This arm joins a robot organ's driven shaft to the pin of the grip that visitors grab; 60 are needed a year, for indoor use. Measured outward from the inner clutch lining's face, it sits on a 7.99 mm shaft that ends at 22 mm, and must be able to slip between two fibre linings, 8.3 x 16 mm, pressed together with 380 N; the outer lining, washers, springs and nut need 16.2 mm of that shaft. Its pin, 30 mm from the shaft's axis, is a 6 x 40 shoulder screw with 9.5 mm of M5 thread, whose shoulder seats at 10 mm, and a hand may load the grip with 100 N at 41 mm, in any direction across the pin, while the clutch slips at 1.2 N m.

The shaft leaves 22 - 16.2 = 5.8 mm for the eye, yet the pin needs a seat at 10 mm and 9.5 mm of thread. So the arm is 4 mm thick, with a 10 mm high boss at the pin.

Free-cutting steel suits this: milled from flat bar in two set-ups, arm and boss are one piece with no weld to distort the lining faces. It is blackened.

The arm is 16 mm wide, as the linings are, so they bear right out to their rims. The hand's 100 N acts 39 mm from the arm's mid-plane. Pulling along the arm, it bends it with 3900 / (16 x 4² / 6) = 91 MPa at the linings' edge; pulling across, it twists it with about 54 MPa. The steel yields above 300 MPa.

The bore is 8.02 mm, 0.03 over the shaft, so the crank stays centred and still turns when the clutch slips. The boss leaves 5.5 mm of steel round the M5 hole.

CAD program (FreeCAD, mm):

```python
"""Crank. Its eye is pinched between the clutch's linings; the pin stands on its boss."""

import FreeCAD as App
import Part
from FreeCAD import Vector

CRANK_THROW = 30
CRANK_W = 16
CRANK_T = 4
CRANK_H = 10
CRANK_BORE = 8.02
CRANK_SINK = 8.8

r = CRANK_W / 2
slot = Part.Wire([
    Part.LineSegment(Vector(0, -r, 0), Vector(CRANK_THROW, -r, 0)).toShape(),
    Part.Arc(
        Vector(CRANK_THROW, -r, 0), Vector(CRANK_THROW + r, 0, 0), Vector(CRANK_THROW, r, 0)
    ).toShape(),
    Part.LineSegment(Vector(CRANK_THROW, r, 0), Vector(0, r, 0)).toShape(),
    Part.Arc(Vector(0, r, 0), Vector(-r, 0, 0), Vector(0, -r, 0)).toShape(),
])
crank = Part.Face(slot).extrude(Vector(0, 0, CRANK_T))

boss = Part.makeCylinder(r, CRANK_H, Vector(CRANK_THROW, 0, 0))
crank = crank.fuse(boss).removeSplitter()
crank = crank.cut(Part.makeCylinder(5 / 2, CRANK_H + 2, Vector(CRANK_THROW, 0, -1)))

# The eye's bore, countersunk 90 degrees from below
crank = crank.cut(Part.makeCylinder(CRANK_BORE / 2, CRANK_T + 2, Vector(0, 0, -1)))
crank = crank.cut(Part.makeCone(CRANK_SINK / 2, 0, CRANK_SINK / 2))

result = crank
Part.show(result)
```
